- Holds a hose fitting down on a waste bottle. The hoses must not twist when the bottle is opened.
- Datum: the bottle's rim. The neck is 54 mm outside with a 3 mm pitch thread that runs 11 mm down, and it is straight for 20 mm.
- The fitting's flange is 51.5 mm across and 2 mm thick. Its top lies 3.7 mm above the rim, on a soft gasket.
- Above the flange the fitting is a 28.6 mm round upright, narrowing slightly. Its hoses leave sideways 28.5 mm above the rim.
- Tightened by a gloved hand to 2.6 N m, and opened in two turns.
- The bottle is under 0.2 bar of suction.
- Infectious waste; rinsed with dilute bleach.
- 500 a year.

If the hoses may not turn, the thread must turn without them. So this is a collar: it screws down the neck and presses on the flange, while the upright stands still in its opening. The opening is 29.2 mm, 0.3 mm clear all round.

It is injection moulded in PP, which stands dilute bleach. The thread comes off an unscrewing core. I make it 6 mm long, two pitches, which gives the two turns asked for; the neck's own thread simply runs on below.

A 2.8 mm ceiling bears on the flange, and the wall behind the thread is about 3.2 mm. The skirt is 22 mm high overall and ends 15.5 mm below the rim, within the straight neck.

For wet gloves there are 20 round ribs standing 1.5 mm proud. At their 32 mm radius, 2.6 N m is 81 N of drag, too much to trust to a smooth rim. A bead rings the lower edge.

The model, in OpenSCAD:

```openscad
// Waste cap. A screw collar; it turns round the turret, which stays still on its hoses.

$fn = 128;

NECK_D = 54;
CAP_THREAD = 6;
CAP_D = 61;
CAP_H = 22;
CAP_CEILING = 1.7;
CAP_TOP = 4.5;
TURRET_D = 28;
TURRET_WALL = 2;

// A ribbed cap with a bead round its skirt; the bottle's rim lies on z = 0, and the ceiling may rise to take a flange.
module cap_shell(ribs, rib_d, bead, rise = 0) {
    r = CAP_D / 2;
    neck = NECK_D / 2;
    ceiling = CAP_CEILING + rise;
    top = CAP_TOP + rise;
    low = top - CAP_H;

    // The rounded top edge, tangent to the leaning side and the flat top
    fillet = 2;
    steps = 8;
    lean = atan(0.5 / CAP_H);
    fillet_x = r - 0.5 * (CAP_H - fillet) / CAP_H - fillet / cos(lean);
    top_edge = [
        for (i = [0 : steps])
            let (a = lean + (90 - lean) * i / steps)
            [fillet_x + fillet * cos(a), top - fillet + fillet * sin(a)]
    ];

    rotate_extrude() {
        polygon(concat(
            [
                [0, ceiling],
                [neck, ceiling],
                [neck, -CAP_THREAD],
                [neck + 0.6, -CAP_THREAD],
                [neck + 0.8, low],
                [r, low]
            ],
            top_edge,
            [[0, top]]
        ));
        polygon([
            [r - 1, low],
            [r + bead, low],
            [r + bead - 0.05, low + 2.5],
            [r - 1, low + 2.5]
        ]);
    }

    for (i = [0 : ribs - 1])
        rotate([0, 0, (i + 0.5) * 360 / ribs])
            translate([r - 0.3, 0, low])
                cylinder(h = CAP_H - 2.5, r1 = rib_d / 2, r2 = rib_d / 2 - 0.35, $fn = 32);
}

difference() {
    cap_shell(20, 3.6, 3, TURRET_WALL);
    cylinder(h = 16, d = TURRET_D + 1.2, center = true);
}
```
